Fingers hold this cap to focus a bench microscope. It closes the outer end of the right-hand knob's metal hub.
- Hub: a flat rim, 63 mm across. On it stands a centring ring 3 mm high, 56.6 mm across at its root and 55.6 mm at its end.
- Inside, a screw head 7 mm across reaches 12.3 mm out from the rim, in the middle, and must stay clear.
- Torque: up to 0.8 N m when a camera and attachments are lifted.
- Room: 39 mm outward from the rim.
- Used indoors at 10 to 40 C, and wiped clean.
- Needed: 2,500 a year. As many again, drilled in the centre for an adjusting key, go on the left.

At 0.8 N m the fingers must pull with 0.8 / 0.030 = 27 N at a radius of 30 mm, so the cap is as wide as the hub's rim allows and has a fluted side. It is moulded in ABS; with the left-hand caps, one mould makes 5,000 a year.

The side narrows from 63 mm at the rim to about 57 mm at the face. Thirty flutes start 2.5 mm from the rim, about 1 mm deep, and fade out toward the face. They lean inward with the side, so the mould opens straight along the axis. Behind them the wall is about 2 mm at its thinnest.

The mouth is 57 mm across and narrows with the hub's ring, which leaves 0.2 mm all round for glue. Inside, the cap is 16.6 mm deep in the middle, 4.3 mm clear of the screw head. The face is slightly domed and 2.4 mm thick at its centre, and the whole cap stands 19 mm out from the rim.

The model, in build123d:

```python
"""Focus knob."""

from functools import cache
from math import radians, tan
from build123d import *

CUT = Mode.SUBTRACT
FOCUS_KNOB = dict(neck=34, start=48, boss=48.6, rim=81, d=63, face=57, end=98, flutes=30, bore=7.96)


def turned(outer, inner=()):
    with BuildPart() as body:
        with BuildSketch(Plane.XZ):
            Polygon(*[(d / 2, z) for d, z in (*outer, *(inner or [(0, outer[0][1]), (0, outer[-1][1])])[::-1])], align=None)
        revolve(axis=Axis.Z)
    return body.part


@cache
def peg(d, z0, z1, taper=0, bore=0):
    """Round, d across at z0, narrowing toward z1."""
    return turned([(d, z0), (d - 2 * abs(z1 - z0) * tan(radians(taper)), z1)], [(bore, z0), (bore, z1)] if bore else ())


knob = FOCUS_KNOB

r, face, length = knob["d"] / 2, knob["face"] / 2, knob["end"] - knob["rim"]
with BuildPart() as grip:
    with BuildSketch(Plane.XZ):
        with BuildLine():
            Polyline((face - 3, length - 2.2), (r - 3.5, 3), (r - 3, 0), (r, 0), (face + 0.2, length - 0.8), (face - 0.5, length), (face - 1, length - 0.5), (face - 1.5, length))
            TangentArc((0, length + 2), (face - 1.5, length), tangent=(1, 0))
            TangentArc((0, length - 0.4), (face - 3, length - 2.2), tangent=(1, 0))
            Line((0, length - 0.4), (0, length + 2))
        make_face()
    revolve(axis=Axis.Z)
    with PolarLocations(r - 0.2, knob["flutes"]):
        add(Pos(0, 0, 2.5) * Rot(0, -6.5, 0) * peg(2.4, 0, length), mode=CUT)

result = grip.part
```
